In a robot's wrist joint a crossed roller bearing of 100 mm outside diameter sits flush with the face of an aluminium housing, and its outer ring has to be held down by a part that also carries an 85 × 95 × 4 lip seal, 2 to 6 mm above that face. Round the bearing an O-ring of 1.5 cord lies in a recess 104 in diameter and 1 mm deep, and the housing has eight M4 threads on a 115 circle, all within a surrounding wall of 126 bore. The turning wrist passes 8 mm above the face, the joint's gears at peak tilt the bearing with 250 N m and press it toward this part with 3.2 kN, there is oil behind the seal, and 1,000 are needed a year.

Height is short, so this is a flat ring, 6 mm high in all, which leaves 2 mm under the turning wrist.

A nose just under 100 mm in diameter presses on the bearing while the flange stands 0.2 mm off the housing. The bearing is thus always what gets clamped. The O-ring is squeezed into 1.2 mm, 80% of its cord.

The M4 heads are sunk flush, 4 mm deep, and only 1.8 mm of ring remain under them. With about 4 kN of preload that web is sheared with 4,000 / (π × 7 × 1.8) = 100 MPa, and bent as well. I do not trust aluminium with that, so the ring is turned from C45 tube. Tilt brings 4 × 250 / (8 × 0.115) = 1.1 kN to a screw and the gears' thrust 3.2 / 8 = 0.4 kN, together 1.5 kN against its 4 kN of preload.

The seal sits in a 95 bore, 4 deep, against a 2 mm inner lip. The outside is 125.6 mm, an easy fit within the wall.

The model, in OpenSCAD:

```openscad
// J5 retainer.

$fn = 96;

clearance = 4.5;    // M4
counterbore = 7.8;  // M4
spigot_slip = 0.05;
clamp_gap = 0.2;    // under a retainer, so that it bears on its bearing
eps = 0.5;

j5_retainer_bolts = 115;  // bolt circle
bolt_count = 8;
first_bolt = 22.5;

spigot_r = 50 - spigot_slip;
outer_r = 62.8;
bore_r = 47.5;
lip_r = 46;
lip = 2;
height = 6;
sunk = 4;
outer_chamfer = 0.5;
bore_chamfer = 0.3;

module bolt_circle(d, count, first = 0) {
    for (k = [0 : count - 1])
        rotate([0, 0, first + k * 360 / count])
            translate([d / 2, 0, 0])
                children();
}

// Clearance holes through depth, counterbored by sunk.
module screw_hole(depth, sunk) {
    translate([0, 0, -depth - eps])
        cylinder(d = clearance, h = depth + 2 * eps);
    translate([0, 0, -sunk])
        cylinder(d = counterbore, h = sunk + eps);
}

module j5_retainer() {
    rotate_extrude($fn = 360)
        polygon([
            [lip_r, 0],
            [spigot_r, 0],
            [spigot_r, clamp_gap],
            [outer_r - outer_chamfer, clamp_gap],
            [outer_r, clamp_gap + outer_chamfer],
            [outer_r, height - outer_chamfer],
            [outer_r - outer_chamfer, height],
            [bore_r + bore_chamfer, height],
            [bore_r, height - bore_chamfer],
            [bore_r, lip],
            [lip_r, lip]
        ]);
}

difference() {
    j5_retainer();
    translate([0, 0, height])
        bolt_circle(j5_retainer_bolts, bolt_count, first_bolt)
            screw_hole(height, sunk);
}
```
